This case carries the lift drive of a robot's camera mast: 60 a year. The datum is the lift screw's axis and the top of the 3 mm steel floor plate.

A 62-tooth wheel, 64 mm over its tips, sits on the axis. A 44-tooth pinion, 46 mm over its tips, sits 53 mm to the side. Module 1, backlash 0.1 mm, teeth between 8 and 16 mm up. The pinion's set screw, 19.5 up, must be reached from the pinion's end.

On top, 30 mm up, stand the mast's foot (35.95 mm spigot, 4 long, four M4 threads on a 45 mm circle) and the motor (25 mm pilot, 2.5 long, four M4 on 32). The floor has 6.6 mm holes 33 mm to the far side and 75 mm to the motor's side of the axis, 31 mm fore and aft. A panel stands 42 mm behind the axis.

The foot presses down with 600 N and pushes sideways with about 400 N.

The gears' centre distance decides how this is made. Both pilot bores are cut in one set-up, in a block milled from 6061 plate. With 36.05 and 25.05 mm bores the two parts can shift by 0.075 mm together. That changes the backlash by 2 × 0.075 × tan 20° = 0.055 mm, within the 0.1 there is.

The case is an upside-down tray, 126 × 80 × 30 mm, closed by the floor plate. Two round pockets, 70 and 52 mm wide, give each gear 3 mm of air and run into each other where the teeth mesh. They are 22 deep and leave a roof of 8 mm for foot and motor.

The roof has clearance holes for screws from inside, each set before the gear under it goes in. Four M6 threads, 14 deep, open downward at the corners, outside the pockets. At 80 mm wide it clears the rear panel by 2. A 4.5 mm hole in the end leads to the set screw.

The part in OpenSCAD (millimetres):

```openscad
// Gear case.

$fn = 192;
eps = 0.01;

CASE_X = [-42, 84];
CASE_W = 80;
CASE_H = 30;
CASE_DEEP = 22;
CASE_R = 8;
CASE_SCREWS = [for (x = [-33, 75], y = [-31, 31]) [x, y]];
LIFT_MODULE = 1;
LIFT_TEETH = [62, 44];
LIFT_MOTOR_X = LIFT_MODULE * (LIFT_TEETH[0] + LIFT_TEETH[1]) / 2;
CASE_POCKETS = [70, 52];
CASE_BORES = [36, 25];
FOOT_PCD = 45;
MOTOR_PCD = 32;
SET_SCREW_Z = 19.5;
PITCH = 1;    // M6, ISO 261
CLEAR = 4.5;  // M4, ISO 273

module circle_of(pcd, count, z, start = 0) {
    for (k = [0 : count - 1])
        rotate([0, 0, start + 360 * k / count])
            translate([pcd / 2, 0, z])
                children();
}

// Goes down from z = 0.
module hole(d, depth) {
    translate([0, 0, -depth])
        cylinder(d = d, h = depth + eps);
}

// A blind thread, with the tap drill's run-out under it.
module tapped(d, depth) {
    hole(d, depth);
    hole(d - PITCH, depth + 2 * PITCH);
}

module rod(d, z0, z1) {
    translate([0, 0, z0])
        cylinder(d = d, h = z1 - z0);
}

module case_plan() {
    offset(r = CASE_R)
        offset(delta = -CASE_R)
            translate([CASE_X[0], -CASE_W / 2])
                square([CASE_X[1] - CASE_X[0], CASE_W]);
}

module case() {
    difference() {
        linear_extrude(CASE_H)
            case_plan();

        for (i = [0, 1])
            translate([[0, LIFT_MOTOR_X][i], 0, 0]) {
                rod(CASE_POCKETS[i], -eps, CASE_DEEP);
                rod(CASE_BORES[i] + 0.05, -eps, CASE_H + eps);
            }

        circle_of(FOOT_PCD, 4, CASE_H, 45)
            hole(CLEAR, CASE_H - CASE_DEEP + eps);
        translate([LIFT_MOTOR_X, 0, 0])
            circle_of(MOTOR_PCD, 4, CASE_H, 45)
                hole(CLEAR, CASE_H - CASE_DEEP + eps);

        for (p = CASE_SCREWS)
            translate([p[0], p[1], 0])
                rotate([180, 0, 0])
                    tapped(6, 14);

        translate([CASE_X[1], 0, SET_SCREW_Z])
            rotate([0, 90, 0])
                hole(CLEAR, 8);  // to the pinion's set screw
    }
}

case();
```
